- Carries the rear bearing of a servo motor and, behind it, the encoder.
- Datum: front joint face and shaft axis; plus is rearward.
- Housing in front: 81 mm bore, 3.7 mm deep, with a cone for the O-ring at its mouth, 83.5 mm wide and 1.55 mm deep; M3 threads at (17, 41) and (-17, -41); 3.2 mm hole at (-41, 17) for a 3 mm dowel that is pressed into this part.
- Bearing 35 mm outside, from -5 to 6 mm. It must slide, with a 34.4 mm wave washer in a 1.5 mm gap behind.
- Brake screw heads: 7 mm wide, on a 68 mm circle, reaching -1.15 mm.
- Lip seal 19 mm outside, from 11 to 14 mm, on a shaft that is 12 mm across from 6.6 mm on.
- Encoder base: seat at 12 mm, 26.1 mm bore 2 mm deep, three M3 screws on a 55 mm circle at 75°, 195° and 315°.
- Cover: joint at 9.5 mm, spigot 77.96 by 3.5 mm; M3 screws pass through at (24, 41) and its quarter turns.
- Both joints carry a 1 mm O-ring. Stay within a 90 mm square.
- Load 208 N radial. 12,000 a year.

Two joints, a bearing seat and encoder posts in under 20 mm of length suit a die casting in A380, turned on both sides.

The bearing hub is 42 mm across, with a wall of 3.5 mm. Its bore is 35.02 mm, so the outer ring can slide as the shaft grows, and its floor backs the wave washer. A 3.5 mm wall separates this pocket from the seal's.

The web is 4 mm thick. Its front face lies 0.5 mm before the joint, which leaves 0.65 mm to the brake's screw heads. Three posts, tied to the hub by short ribs, carry the encoder's screws. A turned boss, 26 mm across, centres the encoder base.

The two screws that hold the bracket alone have heads sunk 3.5 mm, so the cover closes over them. The long cover screws pass through four lugs.

The part in build123d (millimetres):

```python
"""Rear bracket. z runs rearward along the shaft's axis; the front joint face, the brief's datum, lies at z = 122."""

import functools
import math
from build123d import *

half = 45
corner_d = 120
bracket_z = 122
cover_z = 131.5
bracket_r = 43
rib_out = 28
long_rib_in, long_rib_foot = 14, 12
tie_side, tie_out = 24, 41
core_draft = 1.5
stock = 0.5  # left on the castings where they are turned
lead_in = 0.4
edge_break = 0.3  # round the mouth of the dowel's hole
spigot_h, spigot_play, register_depth = 3.5, 0.04, 3.7
bracket_spigot_d = 81
cover_spigot_d = 78
gland_depth = 1.25
gland_w = 1.55
dowel_d = 3
dowel_grip = 0.02
inner_tie_side = 17
clear_m3 = 3.4
inner_head_d, inner_head_depth = 6, 3.5
rear_bearing, rear_bearing_z = (15, 35, 11), 117
dust_seal = (12, 19, 3)
wave_gap = 1.5
bearing_hub_d, bearing_hub_z, web_back = 42, 117, 125.5
base_z = 134
base_boss_d = 26
base_floor = 2
encoder_pcd = 55
encoder_angle = 75
bracket_t = cover_z - bracket_z
rear_bearing_end = rear_bearing_z + rear_bearing[2]
boss_end = base_z + base_floor


def polar(r, angle):
    return r * math.cos(math.radians(angle)), r * math.sin(math.radians(angle))


def circle_of(pcd, count, start=0):
    return [polar(pcd / 2, start + k * 360 / count) for k in range(count)]


def pinwheel(x, y):
    return [(x, y), (-y, x), (-x, -y), (y, -x)]


def slope(angle):
    return math.tan(math.radians(angle))


rear_ties = pinwheel(tie_side, tie_out)
inner_ties = pinwheel(inner_tie_side, tie_out)[::2]
bracket_dowel = pinwheel(inner_tie_side, tie_out)[1]
encoder_posts = circle_of(encoder_pcd, 3, encoder_angle)
pitch_of = {2.5: 0.45, 3: 0.5, 4: 0.7}
forward = (0, 0, -1)


def holes(places, z, way, d, depth, kind="drill"):
    return [((x, y, z), way, d, depth, kind) for x, y in places]


bracket_holes = (holes(rear_ties, cover_z, forward, clear_m3, bracket_t + 0.2) + holes(inner_ties, cover_z, forward, inner_head_d, inner_head_depth, "flat")
                 + holes(inner_ties, cover_z - inner_head_depth, forward, clear_m3, bracket_t - inner_head_depth + 0.2) + holes([bracket_dowel], cover_z, forward, dowel_d - dowel_grip, bracket_t + 0.2, "ream")
                 + holes(encoder_posts, base_z, forward, 3, 9.5, "tap"))


def pilot_hole(d, depth, kind):
    """The drill's diameter and depth under a tap or reamer."""
    if kind == "tap":
        return round(d - pitch_of[d], 2), depth + 2 * pitch_of[d]
    if kind == "ream":
        return round(d - 0.2, 1), depth + 0.6
    return d, depth


def drilled(table):
    """The room that a table of holes takes, with the drills' points."""
    room = []
    for mouth, way, d, depth, kind in table:
        core, deep = pilot_hole(d, depth, kind)
        point = 0 if kind == "flat" else 0.3 * core
        steps = [(d / 2, depth), (core / 2, depth)] if core < d else []
        entry = [(d / 2 + edge_break, 0), (d / 2, edge_break)] if kind in ("ream", "chamfer") else [(d / 2, 0)]
        face = Face(Wire.make_polygon([(r, 0, z) for r, z in [(0, 0), *entry, *steps, (core / 2, deep), (0, deep + point)]]))
        room.append(Solid.revolve(face, 360, Axis.Z).moved(Plane(mouth, z_dir=way).location))
    return room


def pins(places, z, d, to, lean=1):
    """Tapered core pins that stand on the plane at z, and take the metal out of thick places."""
    way = (0, 0, math.copysign(1, to - z))
    return [Solid.make_cone(d / 2, d / 2 - abs(to - z) * slope(lean), abs(to - z), Plane((x, y, z), z_dir=way)) for x, y in places]


def section(points, radius=0, rounded=()):
    """Half a section through the axis, to be revolved; the corners named by their numbers are rounded."""
    with BuildSketch(Plane.XZ) as outline:
        Polygon(*points, align=None)
        if rounded:
            fillet([outline.vertices().sort_by_distance(points[k])[0] for k in rounded], radius)
    return outline.sketch


def register(d, z, way):
    """A bore for a spigot, with the O-ring's cone at its mouth, from the face at z inward."""
    r = d / 2
    return [(r + gland_depth, z), (r, z + way * gland_w), (r, z + way * register_depth)]


def spigot(d, z, way):
    """A spigot on the face at z, from its tip to its root."""
    r = (d - spigot_play) / 2
    return [(r - lead_in, z + way * spigot_h), (r, z + way * (spigot_h - lead_in)), (r, z)]


def lugged_outline(radius, corner):
    """The rear barrel with its four broad lugs."""
    with BuildSketch() as outline:
        Circle(radius)
        with PolarLocations(0, 4):
            Polygon((long_rib_foot - 2, half - 7), (rib_out, half - 17), (rib_out, half), (long_rib_in, half), align=None)
        spread = lambda v: math.hypot(v.X, v.Y)
        roots = outline.vertices().filter_by(lambda v: abs(spread(v) - radius) < 0.01 and min(abs(v.X), abs(v.Y)) > 1)
        fillet(roots, 2)
        fillet(outline.vertices().filter_by(lambda v: abs(spread(v) - math.hypot(long_rib_in, half)) < 0.01), 1.5)
        fillet(outline.vertices().filter_by(lambda v: abs(spread(v) - math.hypot(rib_out, half)) < 0.01), corner)
    return outline.sketch


def at_z(z, sketch):
    return sketch.moved(Location((0, 0, z)))


rear_seat_r, wave_floor = rear_bearing[1] / 2 + 0.01, rear_bearing_end + wave_gap
bearing_hub_r, dust_seal_r, dust_seal_z = bearing_hub_d / 2, dust_seal[1] / 2, boss_end - dust_seal[2]
bracket_spigot, bracket_recess_r = spigot(bracket_spigot_d, bracket_z, -1), 38.2
bracket_bearing_bore = [(rear_seat_r + lead_in, bearing_hub_z), (rear_seat_r, bearing_hub_z + lead_in), (rear_seat_r, wave_floor), (8, wave_floor)]
bracket_seal_bore = [(dust_seal_r + 0.3, boss_end), (dust_seal_r, boss_end - 0.6), (dust_seal_r, dust_seal_z), (8, dust_seal_z)]
bracket_boss = [(base_boss_d / 2 - lead_in, boss_end), (base_boss_d / 2, boss_end - lead_in), (base_boss_d / 2, base_z)]
bracket_register = register(cover_spigot_d, cover_z, -1)
bracket_pins = pins(rear_ties, cover_z + stock, 3.1, bracket_z - stock, 1.5) + pins(pinwheel(inner_tie_side, tie_out), cover_z + stock, 2.7, bracket_z + 3, 2)


@functools.cache
def bracket_casting():
    start, top = bracket_z - stock, cover_z + stock
    with BuildPart() as casting:
        extrude(at_z(start, lugged_outline(bracket_r, 2.5)), top - start, taper=core_draft)
        # The web lies back behind the spigot, clear of the brake's screws
        spigot_r, hub, tip = bracket_spigot_d / 2 + stock, bearing_hub_r, bracket_z - spigot_h - stock
        revolve(section([(0, bearing_hub_z - stock), (hub, bearing_hub_z - stock), (hub + 0.3, start), (bracket_recess_r, start), (bracket_recess_r + 0.2, tip), (spigot_r, tip),
                         (spigot_r + 0.15, start), (spigot_r + 0.15, start + 1), (hub, start + 1), (hub, base_z + stock), (base_boss_d / 2 + stock + 0.1, base_z + stock),
                         (base_boss_d / 2 + stock, boss_end + stock), (0, boss_end + stock)]), Axis.Z)
        revolve(section([(hub + 0.3, web_back), (38.2, web_back), (38.6, top), (38.6, boss_end), (hub - 0.2, boss_end)], 0.6, (0, 1)), Axis.Z, mode=Mode.SUBTRACT)
        # Three posts for the encoder, tied to the hub
        with BuildSketch(Plane.XY.offset(web_back - 1)):
            with PolarLocations(encoder_pcd / 2, 3, encoder_angle):
                Circle(3.9)
                with Locations((-5, 0)):
                    Rectangle(7, 3.6)
        extrude(amount=base_z + stock - web_back + 1, taper=2)
        revolve(section([(0, bearing_hub_z - stock), (rear_seat_r - stock, bearing_hub_z - stock), (rear_seat_r - stock - 0.4, wave_floor - stock), (7.5, wave_floor - stock),
                         (7.8, boss_end + stock), (0, boss_end + stock)]), Axis.Z, mode=Mode.SUBTRACT)
        add(bracket_pins, mode=Mode.SUBTRACT)
    return casting.part


with BuildPart() as bracket:
    add(bracket_casting())
    revolve(section([(0, 110), (corner_d, 110), (corner_d, bracket_z), *bracket_spigot[::-1], (30, bracket_z - spigot_h), (30, bearing_hub_z), *bracket_bearing_bore, *bracket_seal_bore[::-1], *bracket_boss,
                     (34, base_z), (34, bracket_register[-1][1]), *bracket_register[::-1], (corner_d, cover_z), (corner_d, 140), (0, 140)]), Axis.Z, mode=Mode.SUBTRACT)
    add(drilled(bracket_holes), mode=Mode.SUBTRACT)

result = bracket.part
```
